In 200,000 toys a year, three AA cells in the belly need a cover that comes off only with a tool and keeps its screw. The opening is 38.8 mm wide and runs 29.1 mm to front and rear of the middle between the toy's two crankshafts, with a 9.4 mm wide notch on to 37.7 mm at the rear; the belly's wall is 2 mm thick with its outside 22 mm above the floor, 1.2 mm higher at the sides, and rises at 15 degrees behind the opening. Above it the battery tray's rim lies at 27 mm, with contact plates held only by friction in slots 28 mm to front and rear, and cells that hang down to 24.4 mm; the screw is an M2.5 × 8 with a 5 mm head and a 1.8 mm neck 4.8 mm long, for a nut 33 mm behind the middle and 30.8 mm up, and the cells land on the cover in drops of 850 mm.

The cover continues the belly, so it is an ABS moulding, 1.4 mm thick and curved to match, with 0.2 mm of gap round the plate.

One screw is enough if the front hooks in. Two tongues, 6 mm wide, reach 2.2 mm forward over the belly's wall. A lug at the rear fills the notch and takes the screw.

The screw's hole is 2.1 mm, smaller than its thread. The thread is driven through once, and then the neck turns freely in it. With 1.4 mm of plastic under the head the screw can slide 3.4 mm, and it needs 2.8 mm to leave the nut, so it opens fully and still can't fall out.

Ribs across both ends rise to the tray's rim and shut the contacts in their slots. Two more run lengthwise between the cells and stiffen the plate against their weight in a fall.

The part in CadQuery (millimetres):

```python
"""Battery door."""

import math
import cadquery as cq

DRAFT = 0.7
CELL_PITCH = 14.7
TRAY_RIM = 27
BELLY, DOOR_X, DOOR_Y, DOOR_T, DOOR_SAG, DOOR_SCREW_Y, DOOR_LUG_W = 22, 19.2, 28.9, 1.4, 1.2, 33, 9  # the door passes between the rear paws
DOOR_SEAT = 1.4  # under the screw's head
DOOR_HEAD_D = 5
DOOR_HOLE = 2.1
RUMP_SLOPE = 15  # of the belly behind the door, which its lug follows
TONGUE_X, TONGUE_W, TONGUE_L, TONGUE_TOP = 9.5, 6, 2.2, 26.1


def rib(x0, x1, y0, y1, top, bottom):
    """A rib that measures x0 to x1 by y0 to y1 at its top and widens toward its bottom."""
    length, width = abs(x1 - x0), abs(y1 - y0)
    more = 2 * (top - bottom) * math.tan(math.radians(DRAFT))
    return (
        cq.Workplane("XY", origin=((x0 + x1) / 2, (y0 + y1) / 2, bottom))
        .rect(length + more, width + more)
        .workplane(offset=top - bottom)
        .rect(length, width)
        .loft(ruled=True)
    )


def under_door(depth, length, half=DOOR_X):
    """What lies under the belly's curve, raised by depth."""
    sag = DOOR_SAG * (half / DOOR_X) ** 2
    return (
        cq.Workplane("XZ")
        .moveTo(-half, BELLY + depth + sag)
        .threePointArc((0, BELLY + depth), (half, BELLY + depth + sag))
        .lineTo(half, 0)
        .lineTo(-half, 0)
        .close()
        .extrude(length, both=True)
    )


door = under_door(DOOR_T, DOOR_Y)

for way in (-1, 1):  # ribs that bear on the tray and keep the contacts in
    for start, end in ((5.8, -1), (3, 1)):
        y = end * (DOOR_Y - 0.9)
        door = door.union(rib(way * start, way * (DOOR_X - 1), y - 0.7, y + 0.7, TRAY_RIM, BELLY - 1))
    x = way * CELL_PITCH / 2
    door = door.union(rib(x - 0.5, x + 0.5, 1 - DOOR_Y, DOOR_Y - 1, TRAY_RIM - 0.3, BELLY - 1))  # between the cells, against their weight in a fall

lug = DOOR_LUG_W / 2
door = door.union(rib(0.2 - lug, lug - 0.2, DOOR_Y - 0.5, DOOR_SCREW_Y + lug - 0.4, TRAY_RIM, BELLY - 1))

for x in (-TONGUE_X, TONGUE_X):
    tongue = (
        cq.Workplane("YZ", origin=(x - TONGUE_W / 2, -DOOR_Y, 0))
        .polyline([(0, BELLY), (0.5, BELLY), (0.5, TONGUE_TOP), (-TONGUE_L, TONGUE_TOP),
                   (-TONGUE_L, TONGUE_TOP - 1.3), (0, TONGUE_TOP - 1.3)])
        .close()
        .extrude(TONGUE_W)
    )
    door = door.union(tongue)

door = door.cut(under_door(0, 50, DOOR_X + 2))

# What lies under the belly where it rises behind the door
under_rump = (
    cq.Workplane("XY", origin=(0, 0, -8))
    .box(2 * DOOR_LUG_W, 12, 8, centered=(True, False, False))
    .rotate((0, 0, 0), (1, 0, 0), RUMP_SLOPE)
    .translate((0, DOOR_Y + 0.5, BELLY))
)
door = door.cut(under_rump)

head_r = (DOOR_HEAD_D + 0.5) / 2
head_depth = TRAY_RIM - DOOR_SEAT - (BELLY - 1)
head = cq.Solid.makeCone(
    head_r + head_depth * math.tan(math.radians(DRAFT)), head_r, head_depth,
    cq.Vector(0, DOOR_SCREW_Y, BELLY - 1), cq.Vector(0, 0, 1),
)
hole = cq.Workplane("XY", origin=(0, DOOR_SCREW_Y, BELLY)).circle(DOOR_HOLE / 2).extrude(TRAY_RIM + 1 - BELLY)
door = door.cut(cq.Workplane(obj=head)).cut(hole)

result = door
```
